- The finger lever that tightens the slider lock of a height gauge.
- Datum: the inner end of the lock screw's hexagon, level with the lever's underside, with "out" pointing away from the column.
- Screw end: a hexagon 5 mm across flats, 3 mm long, tapped M2.5 on its axis for a 5 mm long cap screw with a 4.5 x 2.5 mm head.
- Swing: 100° clockwise, from pointing left and 18° upward to 28° right of vertical.
- Obstacle at the top of the stroke: a fixed crossbar begins 7 mm above the screw's axis. In line with the axis its front is 0.5 mm behind the datum, and it comes 0.45 mm further out for each mm to the left.
- Release stop: an upright 4.5 mm pin, 7.6 mm left of the axis and centred 2.2 mm out, with its top 1.7 mm below the axis.
- Torque 0.3 N m, by finger. 3,000 a year; handled daily, in view.

A flat arm would strike the crossbar. As the tip swings up to the bar, about 14 mm left of the axis, the bar's front there is 5.8 mm out. So the arm leans outward by 30° from the hub's rim, and its underside is 6.4 mm out where the tip's rounding is centred, 15.5 mm from the axis. At that radius 0.3 N m takes 300 / 15.5 = 19 N of finger force.

The leaning arm, the tapered outline and the hexagon socket come out of one die, so I cast the lever in zinc and chrome it for wear and looks.

The hub is about 9 mm across and 6.5 mm high. Its socket is 5.15 mm across flats and 3 mm deep, with about 1.5 mm of wall at the corners. From outside, a 5 mm counterbore sinks the screw's head flush. This leaves a 1 mm web under the head, the thinnest place in the part. The arm is 3.5 mm thick and narrows to a 3 mm round tip.

CAD program (CadQuery, mm):

```python
"""Lock lever."""

from math import acos, cos, degrees, radians, sin, tan
import cadquery as cq

DRAFT = 1
LOCK_FLATS = 5
LOCK_FLAT_L = 3
LEVER_H = 6.5
LEVER_D = 9
LEVER_L = 15.5
LEVER_TIP = 3
LEVER_T = 3.5
LEVER_TILT = 30  # the arm leans outward, and so passes in front of the crossbar


def polar(r, angle):
    return r * cos(radians(angle)), r * sin(radians(angle))


reach = LEVER_D / 2 + (LEVER_L - LEVER_D / 2) / cos(radians(LEVER_TILT))
lean = degrees(acos((LEVER_D - LEVER_TIP) / 2 / reach))
(x0, y0), (x1, y1) = polar(LEVER_D / 2 - 0.3, lean), polar(LEVER_TIP / 2, lean)
arm = (
    cq.Workplane("XY")
    .moveTo(reach + x1, y1)
    .lineTo(x0, y0)
    .lineTo(x0, -y0)
    .lineTo(reach + x1, -y1)
    .tangentArcPoint((reach + x1, y1), relative=False)
    .close()
    .extrude(LEVER_T, taper=DRAFT)
    .faces(">Z")
    .edges()
    .fillet(1)
    .rotate((LEVER_D / 2, 0, 0), (LEVER_D / 2, 1, 0), -LEVER_TILT)  # its underside rises from the hub's rim
    .intersect(cq.Workplane("XY").box(60, 60, 30, centered=(True, True, False)))
)

hub = (
    cq.Workplane("XY")
    .circle((LEVER_D - 0.3) / 2 + LEVER_H * tan(radians(DRAFT)))
    .extrude(LEVER_H, taper=DRAFT)
    .faces(">Z")
    .edges()
    .fillet(0.8)
)

# socket for the screw's hexagon
socket = cq.Workplane("XY").polygon(6, (LOCK_FLATS + 0.15) / cos(radians(30))).extrude(LOCK_FLAT_L)

result = (
    arm.union(hub)
    .cut(socket)
    .copyWorkplane(cq.Workplane("XY", origin=(0, 0, LEVER_H)))
    .cboreHole(2.8, 5, 2.5)
)
```
